Clean water leaves a 42-litre tank through its bottom, and a hose of 10 mm bore takes it to a pump. We need the connection between tank and hose, 2,000 a year.

The tank is polyethylene (HDPE), 6 mm thick, with a 10 mm hole. It stands on a 6 mm steel shelf that has a 46 mm hole below the outlet. The tank's position varies by up to 5 mm, because it shrinks after moulding. Under the shelf there are 96 mm of free height, down to the next hose.

The pump draws at most 1.5 litres a minute. The water stands about 420 mm high in the tank. The joint can't be reached once the tank is in, so it must stay tight for life.

Glue hardly holds on polyethylene, and a screwed fitting needs a nut inside the tank. A spigot of the same HDPE can be spin welded on, which asks for a round part with a flat flange.

The flange is 36 mm in diameter, so 5 mm of play remain all round in the shelf's hole. At 5 mm thick it stays within the shelf and the tank can sit flat.

The stem is 10.6 mm, with a 12 mm barb that tapers to 9.6 mm to start the hose. A 7 mm bore passes 1.5 l/min at about 0.65 m/s. The whole part is 30 mm long.

It is turned from rod: 2,000 a year of so simple a shape don't call for a mould.

The part in build123d (millimetres):

```python
"""Tank spigot, drawn upside down: the flange's face at z = 0 is welded under the tank, and the stem runs toward +z."""

import math
from build123d import *

def outline(points, mode=Mode.ADD):
    """A polygon in the open sketch; a third number rounds that corner."""
    clockwise = sum(a[0] * b[1] - a[1] * b[0] for a, b in zip(points, points[1:] + points[:1])) < 0
    face = Face(Wire.make_polygon([p[:2] for p in (points[::-1] if clockwise else points)]))
    for x, y, *r in points:
        if r:
            face = face.fillet_2d(r[0], [min(face.vertices(), key=lambda v: math.dist((v.X, v.Y), (x, y)))])
    add(face, mode=mode)


SPIGOT_SECTION = [(3.5, 0), (18, 0), (18, 5), (5.3, 5), (5.3, 22), (6, 22), (4.8, 30), (3.5, 30)]  # barbed, for hose of 10 mm bore
section = SPIGOT_SECTION

with BuildPart() as body:
    with BuildSketch(Plane.XZ):
        outline(section)
    revolve(axis=Axis.Z)

result = body.part
```
